- Hinge pin for the ends of a furnace's two tilt cylinders: one at each foot and one at each head.
- Datum: the outer lug's outer face. Two lugs, each 25 mm thick and bored 50 H8, stand 62 mm apart. The cylinder's bushed eye between them is 60 mm wide.
- An 8 mm keeper plate is bolted flat on the datum face. Its straight edge lies 19 mm from the bore's axis, and must stop the pin from turning and from sliding out.
- The eye turns on the pin by 22° at the foot and 73° at the head, once each way in a melt.
- Load: 9503 mm² of plunger × 13 MPa at the relief valve's 130 bar = 124 kN, and the middle of the push stays at least 97° round the pin from the keeper's side.
- Greased weekly through an M10 × 1 nipple, reached from outside. Dust and heat.
- Volume: 240 a year.

The pin bends under 124 kN while a bush rubs on it, so it needs a tough core and a hard skin. It is turned from 42CrMo4, induction hardened and ground.

- Ground to 49.85 mm, it slides into the 50 H8 bores.
- It is 138 mm long: 112 mm across the lugs, 4 mm beyond the inner one, and 22 mm outside for keeper and nipple.
- A flat slot, 8.3 mm wide, takes the keeper's edge. It lies outside the lugs, where the pin carries no load.
- An 8 mm bore leads the grease to a 5 mm outlet in the middle of the eye. This opens on the keeper's side, where the eye doesn't press and can't shut it.
- The outlet's section is the weakest: about 1.76 kNm / 10,700 mm³ = 165 MPa.
- Both ends have 3 mm chamfers; the inner one leads the pin through the eye and into the second lug.

The model, in build123d:

```python
"""Cylinder pin."""

import math
from build123d import *

DRILL_POINT = 140
PIN_PLAY, PIN_END, PIN_TIP, PIN_CHAMFER, KEEPER_PLAY = 0.15, 22, 4, 3, 0.3
GREASE_THREAD, GREASE_WAY, GREASE_OUTLET = (10, 1, 10), 8, 5  # M10x1, 10 deep, for a DIN 71412 nipple
CYLINDER_KEEPER = (76, 34, 8, 6, 10, 44, 19)
CYLINDER_PIN = 50
LUG_T = 25
LUG_GAP = 62
LUG_SPAN = LUG_GAP + 2 * LUG_T
X, Y, Z = Vector(1, 0, 0), Vector(0, 1, 0), Vector(0, 0, 1)
UP = (Align.CENTER, Align.CENTER, Align.MIN)
DOWN = (Align.CENTER, Align.CENTER, Align.MAX)


def on(at, z=Z, x=None):
    """The place at a point, with a piece's z (and x) along the given ways."""
    return Plane(origin=at, x_dir=x if x is not None else Y if abs(z.X) > 0.99 else (X - z * X.dot(z)), z_dir=z).location


def drill_point(d, into=0):
    """Height of the cone that a drill leaves, down to the axis or to a smaller hole."""
    return (d - into) / 2 / math.tan(math.radians(DRILL_POINT / 2))


def turned(outline):
    """A piece of the lathe from its half section (radius, z)."""
    with BuildPart() as piece:
        with BuildSketch(Plane.XZ):
            Polygon(*outline, align=None)
        revolve(axis=Axis.Z)
    return piece.part


def pin_outline(d, span, stock=0):
    """Half section of a pin with its nipple's seat; stock is left on its radius for grinding."""
    r, tip, edge = (d - PIN_PLAY) / 2 + stock, -span - PIN_TIP, PIN_CHAMFER + stock
    thread, pitch, deep = GREASE_THREAD
    core, floor = thread - pitch, PIN_END - deep - 3 * pitch
    return [(0, tip), (r - edge, tip), (r, tip + edge), (r, PIN_END - edge), (r - edge, PIN_END), (thread / 2, PIN_END), (thread / 2, PIN_END - deep),
            (core / 2, PIN_END - deep), (core / 2, floor), (0, floor - drill_point(core))]


def grease_way_depth(span):
    return PIN_END + span / 2 + GREASE_WAY


d = CYLINDER_PIN
span = LUG_SPAN
keeper = CYLINDER_KEEPER

with BuildPart() as pin:
    add(turned(pin_outline(d, span)))
    with Locations((0, -d / 2, 0)):
        Box(d, 2 * keeper[3], keeper[2] + KEEPER_PLAY, align=UP, mode=Mode.SUBTRACT)
    with Locations((0, 0, PIN_END)):
        Cylinder(GREASE_WAY / 2, grease_way_depth(span), align=DOWN, mode=Mode.SUBTRACT)
    with Locations(on((0, 0, -span / 2), -Y)):
        Cylinder(GREASE_OUTLET / 2, d, align=UP, mode=Mode.SUBTRACT)

result = pin.part
```
